Our 10 kV fuses are pushed into bronze clips by their 45 mm end caps. Bronze jaws may slacken over the years, and a loose contact heats up. Add a part that keeps pressing each pair of jaws together from outside.

It shares the clip's M10 bolt. On a flat porcelain post come, in this order: your part, a link bar 5 mm thick and 30 mm wide, a 2 mm stop of the same width, then the clip, which covers 28 mm of the fuse's length. With the link's rear face as datum, the fuse's axis is 43 mm in front. There the jaws are widest, 50.5 mm over their outer faces with the fuse in. From 7 mm beyond the axis they flare outwards into a mouth.

Each jaw moves out by about 1 mm as a cap snaps in. The fuse is pulled out by hand, so the grip must stay moderate. The part is live but need not carry the 5.8 A. Cabinet air, damp, −45 to +40 °C. 1,800 a year.

A U of spring strip behind the clip presses on both jaws and needs no fixing of its own, only an 11 mm hole for the clip's bolt.

The strip is stainless 301, 0.8 mm thick and 24 mm wide. It keeps its spring in the cold and needs no plating in damp air. As fitted, the legs are parallel and 50.5 mm apart inside, so they touch the jaws at their widest point, level with the fuse's axis. They clear the 30 mm link by 10 mm on each side and end 4 mm past the axis, before the jaws flare.

From bend to contact a leg is 39 mm long. The bend, 6.9 mm of the same strip at a mean lever of 41.8 mm, flexes with it. The stiffness at the contact is 190,000 × 1.02/(39³/3 + 6.9 × 41.8²) = 6 N/mm. Each leg is formed about 4 mm further in than it sits, so it presses with about 24 N; the grip on the fuse is to be tested.

The bends have a 4 mm inside radius, five times the thickness, so that the hard strip does not crack. The blank is laser-cut and formed over a mandrel.

The part in build123d (millimetres):

```python
"""Clip spring, as fitted. z = 0 is its rear face on the post, 0.8 behind the link's rear face; z runs toward the fuse."""

from math import cos, radians
from build123d import *

RIGHT, BACK, UP = Vector(1, 0, 0), Vector(0, 1, 0), Vector(0, 0, 1)
CUT = Mode.SUBTRACT
BAR_T = 5
CLEAR = {3: 3.4, 4: 4.5, 5: 5.5, 6: 6.6, 8: 9, 10: 11, 12: 13.5, 16: 17.5}
FUSE_CAP_D = 45
BACKING_T, STOP_T, CLIP_T, CLIP_W, CLIP_AXIS, CLIP_VEE, CLIP_R = 0.8, 2, 1.5, 28, 36, 20, 3


def about(width, middle=0):
    return middle - width / 2, middle + width / 2


def on(point, way=UP, x=None):
    """The place whose z points along way."""
    return Plane(Vector(point), x_dir=(BACK if abs(way.X) > 0.9 else RIGHT) if x is None else x, z_dir=way).location


def holes(d, points, way=UP, reach=15):
    """Round holes that run this far to both sides of each point."""
    with Locations(*[on(point, way) for point in points]):
        Cylinder(d / 2, 2 * reach, mode=CUT)


def prism(face, span, plane=Plane.XY, mode=Mode.ADD):
    extrude(plane.offset(min(span)) * face, abs(span[1] - span[0]), plane.z_dir, mode=mode)


def folded(line, t, r=None):
    """The section of a bent sheet: the metal lies left of the line, and its bends have the inside radius r."""
    points, r = [Vector(p) for p in line], r or t
    ways = [(b - a).normalized() for a, b in zip(points, points[1:])]
    lefts = [UP.cross(way) for way in ways]
    edges = [Edge.make_line(p, p + left * t) for p, left in ((points[0], lefts[0]), (points[-1], lefts[-1]))]
    for skin in (0, t):
        here = points[0] + lefts[0] * skin
        for corner, a, b in zip(points[1:], lefts, lefts[1:]):
            reach = r + t if a.cross(b).Z > 0 else -r
            centre = corner + (a + b) * (reach / (1 + a.dot(b)))
            arc = [centre + n * (skin - reach) for n in (a, (a + b).normalized(), b)]
            edges += [Edge.make_line(here, arc[0]), Edge.make_three_point_arc(*arc)]
            here = arc[2]
        edges.append(Edge.make_line(here, points[-1] + lefts[-1] * skin))
    return Face(Wire.combine(edges)[0])


def mirrored(half):
    """A line from left to right, from its right half."""
    return [(-x, y) for x, y in half[::-1]] + list(half)


x = (FUSE_CAP_D / 2 - CLIP_R) / cos(radians(CLIP_VEE)) + CLIP_R + CLIP_T + BACKING_T
with BuildPart() as part:
    prism(folded(mirrored([(x, 0), (x, BACKING_T + BAR_T + STOP_T + CLIP_AXIS + 4)]), BACKING_T, 4), about(CLIP_W - 4), Plane.XZ)
    holes(CLEAR[10], [(0, 0)])

result = part.part
```
